Front half of a toy robot's body shell. z is up from the floor, x from the middle, y rearward from the joint with the rear half, whose outline runs z 35 to 116, 81 wide, 87 at the arms.
- Rear half: 2.6 × 8 screws at (x, z) ±33, 80.5 and ±13.5, 46.5, entering at y −4.
- Head: traps its floor, z 116 to 117.8, hole 43.3 × 28.3.
- Arms: axis z 98.5, journal 12, flange 16 at x ±39.9 to 41.6, crank disc inside out to x ±34.7; 90 N outward.
- Leg pins: 3 mm at ±24, 58, ending y −29.4; 2 mm at ±31, 58, ending y −22.1. Legs swing through x ±17 to 40 below z 42, y −7; links reach z 55.
- Chest dome 18.6, z 91.3, seat y −36; discs 13.2 at ±28, 66.7, seat y −29.8, turned out 38°. All have 3 mm pegs.
- Belly lens 22 × 16 from z 41.2; 2 mm screws at ±11.2, 52.6, face y −29.4.
- Mechanism reaches y −23.5, but on the 3 mm leg pins only −15.9, on the 2 mm ones −2, and behind the discs' pegs not past 0.

850 mm drop; 200,000 yearly.

The brief is mostly a list of things to hold, so I make them all parts of one ABS moulding that draws forward and back.

The wall is 1.8 mm, but 2.5 under the apron and 3.2 under the bib and round the belly lens, since the inside doesn't follow them; behind the slanted discs it is 1.4. At 3.2 mm it takes about three times as long to cool as at 1.8, so the inside must be changed to follow them: 1.4 mm deeper under the bib and round the lens and 0.7 under the apron, with each step 1.8 mm inside the edge outside. That leaves 1.8 mm there too. Arm journals and neck are half shapes on the joint. Closing the halves traps the arms and completes the neck, whose flange then holds the head's floor. The arm bores are 12.3 mm, with a 16.6 mm chamber for the flange. Outside the chamber the collar's end, about 1.7 mm thick, holds the flange against the 90 N pull.

Deep bosses steady the free ends of the leg pins. The 3 mm pins enter theirs by 13 mm, with 0.4 mm of end room. Screw bosses are 5.2 mm across with 2.1 mm pilots, and their ends are spigots for the rear half.

The trim sits in sunk seats with 3.1 mm peg holes, leaving room for cement. The outside has a raised apron, a bib, sunk vent marks and fine panel lines 0.45 mm deep. All are open to the front, so they need no slides.

CAD program (build123d, mm):

```python
"""Torso front."""

import functools
import math
from build123d import *

WALL = 1.8
DRAFT = 0.6
GAP = 0.15  # between mouldings
GLUE = 0.1
SEAM_W, SEAM_DEPTH = 0.6, 0.45  # panel lines
SHELL_PILOT = 2.1
SHELL_BOSS = 5.2
PILOT = 1.8
BOSS = 4.4
SMALL_PILOT = 1.6
SHELL_JOINT_Y = -5
SPIGOT = 1
PIN_D = 2
NECK_Z = 116
NECK = [(21.5, 0), (20, 9), (12, 14)]  # a quarter of its plan
NECK_FLANGE = 2.2
TORSO_ROWS = [(35.3, 3, 3.3, 3), (36.6, 12, 14, 12.5), (40.3, 22, 25, 22.5), (46, 30.3, 32.3, 29.5), (54, 36.5, 36.3, 33.8), (64, 39.7, 38.4, 36), (76, 40.6, 39, 36.8),
              (89, 40.1, 38.2, 36.2), (101, 38.4, 36.2, 34.3), (110, 35.9, 33.3, 31.6), (119, 31, 28.5, 27), (127, 20, 18.5, 17.5), (131, 4, 3.7, 3.5)]
TORSO_FULL = {-1: 2.55, 1: 2.3}
RELIEF = 0.7
BELT_Z = 51.5
APRON = [(45, 25), (45, BELT_Z), (29.5, BELT_Z, 1), (27, 54.5, 1), (22, 57.5, 2), (19.4, 63.5, 4), (18.8, 70.8, 1), (29.6, 94, 50), (30.2, 125)]
BIB = [(16, 72, 17), (24.2, 97, 40), (25, 125)]
BIB_LINE = [(22.2, 118), (21.3, 103), (18.4, 91.5), (13, 90)]
BELLY_PANEL = [(15, 38.2, 1.5), (13.6, 50, 10), (9.6, 62, 3)]
BELLY_LENS = [(10.9, 41.2, 1.6), (8.6, 50, 10), (5.9, 57.2, 2)]
BELLY_SCREW = (11.2, 52.6)
BELLY_EAR_Y = -29.4
VENT_X, VENT_Z, VENT_L, VENT_H = 33, (87.4, 91.8, 96.2), 5.4, 2.7
CHEST_Z, CHEST_Y, CHEST_D, DISH_D, DISH_TILT = 91.3, -36, 18.6, 29, 7
HIP_DISC, HIP_DISC_D, HIP_DISC_YAW, PEG_D, PEG_L = (28, -29.8, 66.7), 13.2, 38, 3, 7
TORSO_SCREWS = [(33, 80.5), (13.5, 46.5)]
SHOULDER_Z, COLLAR_X, JOURNAL_D, THRUST_X = 98.5, 43.6, 12, 35
ARM_FLANGE_X = (39.9, 41.6)
ARM_FLANGE_R = 8
LEG_OPENING_X, BLADE_SLOT_Z = 16.3, 55
LEVER_T = 3
LEVER_Y = -12.9
RUN = 0.2
HIP = (24, 58)
LINK_PIVOT = (31, 58)
HIP_PIN_D = 3
HIP_PIN_Y, HIP_PIN_L, LINK_PIN_Y, LINK_PIN_L, END_PLAY = 10.6, 40, 7.9, 30, 0.4  # rear ends and lengths
STRUT_HALF_D = 7
LINK_HALF_D = 2
DIRECTION = {"x": Vector(1, 0, 0), "y": Vector(0, 1, 0), "z": Vector(0, 0, 1)}


def sin(degrees):
    return math.sin(math.radians(degrees))


def cos(degrees):
    return math.cos(math.radians(degrees))


def tan(degrees):
    return math.tan(math.radians(degrees))


def polar(centre, radius, angle):
    return centre[0] + radius * cos(angle), centre[1] + radius * sin(angle)


def bearing(a, b):
    return math.degrees(math.atan2(b[1] - a[1], b[0] - a[0]))


def spot(axis, u, v, t):
    """u, v are (y, z) for axis x, (x, z) for y and (x, y) for z; t lies along the axis."""
    return Vector({"x": (t, u, v), "y": (u, t, v), "z": (u, v, t)}[axis])


def both(points):
    """Places on the left and on the right."""
    return [(hand * p[0], *p[1:]) for p in points for hand in (1, -1)]


def mirrored(half):
    """A symmetric outline from its left half."""
    return [*half, *((-p[0], *p[1:]) for p in reversed(half))]


def rectangle(u0, u1, v0, v1):
    return [(u0, v0), (u1, v0), (u1, v1), (u0, v1)]


def around(centre, w, h):
    return rectangle(centre[0] - w / 2, centre[0] + w / 2, centre[1] - h / 2, centre[1] + h / 2)


def stripe(line, width):
    """The outline of a bent line of that width."""
    ways = [bearing(a, b) for a, b in zip(line, line[1:])]
    turns = [(a, a + (b - a + 180) % 360 - 180) for a, b in zip([ways[0], *ways], [*ways, ways[-1]])]
    left, right = ([polar(p, side * width / 2 / cos((b - a) / 2), (a + b) / 2 + 90) for p, (a, b) in zip(line, turns)] for side in (1, -1))
    return right + left[::-1]


def contour(axis, points, t, radius=0, inset=0):
    """A closed outline of lines and corner arcs; a point's third number is its own radius."""
    if sum(a[0] * b[1] - b[0] * a[1] for a, b in zip(points, [*points[1:], points[0]])) < 0:
        points = points[::-1]
    corners = []
    for a, p, b in zip([points[-1], *points], points, [*points[1:], points[0]]):
        way = bearing(a, p)
        turn = (bearing(p, b) - way + 180) % 360 - 180
        r, inward = p[2] if len(p) > 2 else radius, way + turn / 2 + 90
        r = r and max(r - math.copysign(1, turn) * inset, 0.15)
        tip, reach = polar(p, inset / cos(turn / 2), inward), r * abs(tan(turn / 2))
        arc = [polar(tip, -reach, way), polar(tip, math.copysign(r / cos(turn / 2) - r, turn), inward), polar(tip, reach, way + turn)]
        corners.append([spot(axis, *q, t) for q in (arc if r else [tip])])
    edges = []
    for here, there in zip(corners, [*corners[1:], corners[0]]):
        edges += [Edge.make_three_point_arc(*here)] if len(here) == 3 else []
        edges.append(Edge.make_line(here[-1], there[0]))
    return Wire(edges)


def pad(axis, points, start, end, radius=0, draft=0, inset=0):
    """An outline extruded along an axis: true size at start, narrowing by the draft toward end."""
    first = contour(axis, points, start, radius, inset)
    if not draft:
        return Solid.extrude(Face(first), DIRECTION[axis] * (end - start))
    return Solid.make_loft([first, contour(axis, points, end, radius, inset + abs(end - start) * tan(draft))], ruled=True)


def post(axis, centre, d, start, end, draft=0):
    """A round boss or hole: d across at start, narrowing by the draft toward end."""
    plane, length = Plane(spot(axis, *centre, start), z_dir=DIRECTION[axis] * (end - start)), abs(end - start)
    solid = Solid.make_cone(d / 2, d / 2 - length * tan(draft), length, plane) if draft else Solid.make_cylinder(d / 2, length, plane)
    return solid.rotate(Axis(plane.origin, plane.z_dir), 17)  # its seam lies off the parting planes


def turned(axis, centre, profile, radius=0, seam=107):
    """A profile of (radius, place along the axis) revolved."""
    across, flip = {"x": ("z", True), "y": ("z", False), "z": ("y", False)}[axis]
    face = Face(contour(across, [(p[1], p[0], *p[2:]) if flip else p for p in profile], 0, radius))
    line = Axis((0, 0, 0), DIRECTION[axis])
    return Solid.revolve(face.rotate(line, seam), 360, line).translate(spot(axis, *centre, 0))


def beyond(origin, normal, size=400):
    """All that lies on one side of a plane."""
    plane = Plane(origin, z_dir=normal)
    return Solid.make_box(size, size, size / 2, plane.shift_origin(plane.from_local_coords((-size / 2, -size / 2, 0))))


def above(z, side, rise):
    """All above a level that rises (1) or falls (-1) by the draft from the parting toward that side."""
    return beyond((0, 0, z), (0, -side * rise * tan(DRAFT), 1))


def egg(axis, rows, full, inset=0, seam=1, sections=15):
    """A loft through rows (place along the axis, middle u, middle v, half u, half v); full: 2 is an ellipse, 3 nearly square."""
    t0, t1, most_u, most_v = rows[0][0], rows[-1][0], max(r[3] for r in rows), max(r[4] for r in rows)
    steps = [0]
    for a, b in zip(rows, rows[1:]):
        steps.append(steps[-1] + math.dist((a[0], *a[3:]), (b[0], *b[3:])))
    steps = [s / steps[-1] for s in steps]
    sizes = Edge.make_spline([Vector(r[0], r[3], r[4]) for r in rows], parameters=steps)
    middles = Edge.make_spline([Vector(r[0], r[1], r[2]) for r in rows], parameters=steps)
    corner, wires = 2 ** (-1 / full), []
    ring = [(0, 1), (-corner, corner), (-1, 0), (-corner, -corner), (0, -1), (corner, -corner), (1, 0), (corner, corner)]
    for k in range(sections):
        (t, half_u, half_v), (_, u, v) = (curve.geom_adaptor().Value(k / (sections - 1)).Coord() for curve in (sizes, middles))
        t += inset * (t0 + t1 - 2 * t) / (t1 - t0)
        points = [spot(axis, u + seam * a * half_u * (1 - inset / most_u), v + seam * b * half_v * (1 - inset / most_v), t) for a, b in ring]
        wires.append(Wire([Edge.make_spline(points, periodic=True, parameters=list(range(9)))]))
    return Solid.make_loft(wires)


@functools.cache
def torso_skin(side, inset=0):
    return egg("z", [(z, 0, 0, w, front if side < 0 else rear) for z, w, front, rear in TORSO_ROWS], TORSO_FULL[side], inset, -side)


def one(shapes):
    """Several features as one tool."""
    first, *rest = shapes
    return Compound((first.fuse(*rest) if rest else first).solids())


def common(shape, *others):
    for other in others:
        shape = Compound([solid for part in shape.solids() for solid in (part.intersect(other) or ShapeList()).solids()])
    return shape


def less(shape, *others):
    return Compound(Compound(shape.solids()).cut(*others).solids())


def screw_boss(at):
    """On a front shell: a boss whose end is a spigot for the rear shell."""
    return post("y", at, SHELL_BOSS, SHELL_JOINT_Y + SPIGOT, -45, -DRAFT)


def pilot(axis, at, mouth, floor, d=PILOT):
    """A cored hole for a tapping screw, with a lead-in; it has its size halfway along the thread."""
    way, r = math.copysign(1, floor - mouth), d / 2 + 2.5 * tan(DRAFT)
    return turned(axis, at, [(0, mouth - way), (r + 0.3, mouth - way), (r + 0.3, mouth), (r, mouth + way * 0.3), (r - abs(floor - mouth) * tan(DRAFT), floor), (0, floor)])


def pin_hole(axis, at, d, mouth, floor, drafted=0, lead=0.3):
    """A straight hole with a lead-in; a deep one is drafted over its first part."""
    way, r = math.copysign(1, floor - mouth), d / 2 + drafted * tan(DRAFT)
    taper = [(d / 2, mouth + way * (drafted + 0.3))] if drafted else []
    return turned(axis, at, [(0, mouth - way * 0.01), (r + lead + 0.01, mouth - way * 0.01), (r, mouth + way * lead), *taper, (d / 2, floor), (0, floor)])


def pin_end(axis, at, d, mouth, floor):
    """A drafted blind hole that steadies a pin's free end."""
    return pin_hole(axis, at, d + RUN, mouth, floor, abs(floor - mouth) - 1.5, 0.6)


def neck_plan(grow=0):
    half = [(x + grow, y + (grow if y else 0)) for x, y in NECK]
    return mirrored([(x, -y) for x, y in half[:0:-1]] + half)


def torso_room(side, inset=WALL):
    return less(torso_skin(side, inset), above(NECK_Z - 0.1 - inset, side, -1))


def neck(side):
    """Half of the neck: a tube through the head's floor and a flange over it."""
    flange = less(common(pad("z", neck_plan(NECK_FLANGE), NECK_Z, NECK_Z + 6, 4), above(NECK_Z + WALL + 0.1, side, 1)), above(NECK_Z + 2 * WALL + 0.3, side, -1))
    return one([pad("z", neck_plan(), NECK_Z - 1, NECK_Z + WALL + 1, 3), *flange.solids()])


def neck_bore(inset=WALL):
    return pad("z", neck_plan(), NECK_Z - 4, NECK_Z + 8, 3, inset=inset)


def on_shoulders(profile, side):
    """A ring round both shoulder axes."""
    ring = turned("x", (0, SHOULDER_Z), profile, seam=90 + side * 90)
    return [ring, ring.mirror(Plane.YZ)]


def collars(side):
    return on_shoulders([(0, 33), (12.5, 33), (12.5, 40.8, 0.8), (10.3, 41), (10.2, COLLAR_X - 0.15, 0.4), (0, COLLAR_X + 0.3)], side)


def shoulder_bearings(side):
    """Flats inside the shell, beside the arm cranks' discs."""
    return [pad("y", rectangle(hand * (THRUST_X + 0.05), hand * 45, SHOULDER_Z - 9.6, SHOULDER_Z + 9.6), -side, side * 30, draft=-DRAFT) for hand in (1, -1)]


def shoulder_bores(side):
    """Two journals, and between them a chamber for the arm's flange."""
    r, chamber = JOURNAL_D / 2 + GAP, ARM_FLANGE_R + 0.3
    return on_shoulders([(0, 30), (r, 30), (r, THRUST_X + 1.7), (chamber, THRUST_X + 1.9), (chamber, ARM_FLANGE_X[1] + 0.1), (r, ARM_FLANGE_X[1] + 0.3), (r, 46), (0, 46)], side)


def leg_openings(side):
    """For the strut, and a short upright slot for the link beside it."""
    strut = [(LEG_OPENING_X, 30), (40, 30), (40, 45), (31, 51), (19.5, 47), (LEG_OPENING_X, 42.5)]
    blade = rectangle(27, 42, 40, BLADE_SLOT_Z)
    left = [pad("y", strut, -side, side * (STRUT_HALF_D + 0.7), draft=1), pad("y", blade, -side, side * (LINK_HALF_D + 0.5))]
    return [*left, *(tool.mirror(Plane.YZ) for tool in left)]


def torso_half(side, apron, *band):
    """The outer form that front and rear share, with the raised apron."""
    raised = common(one([pad("y", mirrored(apron), -side, side * 50), *band]), torso_skin(side, -RELIEF))
    body = less(one([torso_skin(side), *raised.solids(), *collars(side)]), above(NECK_Z - 0.1, side, -1))
    return common(one([*body.solids(), *neck(side).solids()]), beyond((0, 0, 0), (0, side, 0)))


def hip_seat(hand, back=0):
    """All in front of a hip disc's slanted seat."""
    return beyond((hand * HIP_DISC[0], HIP_DISC[1] + back, HIP_DISC[2]), (hand * sin(HIP_DISC_YAW), -cos(HIP_DISC_YAW), 0))


def hip_recess(hand, grow=0):
    return common(post("y", (hand * HIP_DISC[0], HIP_DISC[2]), HIP_DISC_D + 2 * GAP + 2 * grow, -15, -50, -DRAFT * bool(grow)), hip_seat(hand, 1.3 * grow))


def chest_dish(grow=0):
    """A shallow cone round the chest dome's seat."""
    cone = turned("y", (0, 0), [(0, grow), (CHEST_D / 2 + 1 + grow / 3, grow), (DISH_D / 2 + 3 + grow / 3, grow - 2.4), (DISH_D / 2 + 3 + grow / 3, -9), (0, -9)])
    cone = cone.rotate(Axis.X, -DISH_TILT).translate((0, CHEST_Y - 1.3, CHEST_Z))
    return [cone, post("y", (0, CHEST_Z), CHEST_D + 2 * GAP + 2 * grow, CHEST_Y + grow, -45, -1)]


def belly_window(inset=0):
    return pad("y", mirrored(BELLY_LENS), -20, -45, draft=DRAFT, inset=inset - 0.1)


@functools.cache
def make_torso_front():
    pegs = [((0, CHEST_Z), CHEST_Y), *((at, HIP_DISC[1]) for at in both([HIP_DISC[::2]]))]
    hip_end, link_end = LEVER_Y - LEVER_T - 0.3, -LINK_HALF_D - 0.3
    with BuildPart() as shell:
        add(torso_half(-1, APRON))
        panels = [pad("y", mirrored(BIB), -10, -50), pad("y", mirrored(BELLY_PANEL), -10, -50)]
        add(less(common(one(panels), torso_skin(-1, -2 * RELIEF)), above(NECK_Z - 0.1, -1, -1)))
        lines = [*(stripe([(hand * x, z) for x, z in BIB_LINE], SEAM_W) for hand in (1, -1)), around((0, 75), SEAM_W, 8)]
        add(less(one([pad("y", line, -20, -50) for line in lines]), torso_skin(-1, SEAM_DEPTH - 2 * RELIEF)), mode=Mode.SUBTRACT)
        vents = [pad("y", around(at, VENT_L, VENT_H), -12, -45, 1.2) for at in both([(VENT_X, z) for z in VENT_Z])]
        add(less(one(vents), torso_skin(-1, SEAM_DEPTH)), mode=Mode.SUBTRACT)
        gate_room = pad("y", around((0, CHEST_Z - CHEST_D / 2), 1.8, 1.4), CHEST_Y, -45)  # under the dome, for the stub of its gate
        add([*chest_dish(), gate_room, hip_recess(1), hip_recess(-1)], mode=Mode.SUBTRACT)
        # bosses for screws, pegs and the legs' pins
        inside = [*map(screw_boss, both(TORSO_SCREWS)), *shoulder_bearings(-1), *chest_dish(WALL), hip_recess(1, 1.4), hip_recess(-1, 1.4),
                  *(post("y", at, PEG_D + 2.6, y + PEG_L, -45, -DRAFT) for at, y in pegs), *(post("y", at, BOSS, BELLY_EAR_Y, -45, -DRAFT) for at in both([BELLY_SCREW])),
                  *(post("y", at, HIP_PIN_D + 2.8, hip_end, -45, -DRAFT) for at in both([HIP])), *(post("y", at, PIN_D + 3, link_end, -45, -DRAFT) for at in both([LINK_PIVOT]))]
        add(less(torso_room(-1), *inside), mode=Mode.SUBTRACT)
        add([neck_bore(), *shoulder_bores(-1), *leg_openings(-1), belly_window(-GAP)], mode=Mode.SUBTRACT)
        add([*(pilot("y", at, SHELL_JOINT_Y + SPIGOT, -22 if at[1] > 60 else -25, SHELL_PILOT) for at in both(TORSO_SCREWS)),
             *(pilot("y", at, BELLY_EAR_Y, BELLY_EAR_Y - 5, SMALL_PILOT) for at in both([BELLY_SCREW])),
             *(pin_hole("y", at, PEG_D + GLUE, y + PEG_L, y - 4, PEG_L - 3.2) for at, y in pegs),
             *(pin_end("y", at, HIP_PIN_D, hip_end, HIP_PIN_Y - HIP_PIN_L - END_PLAY) for at in both([HIP])),
             *(pin_end("y", at, PIN_D, link_end, LINK_PIN_Y - LINK_PIN_L - END_PLAY) for at in both([LINK_PIVOT]))], mode=Mode.SUBTRACT)
    return shell.part


result = make_torso_front()
```
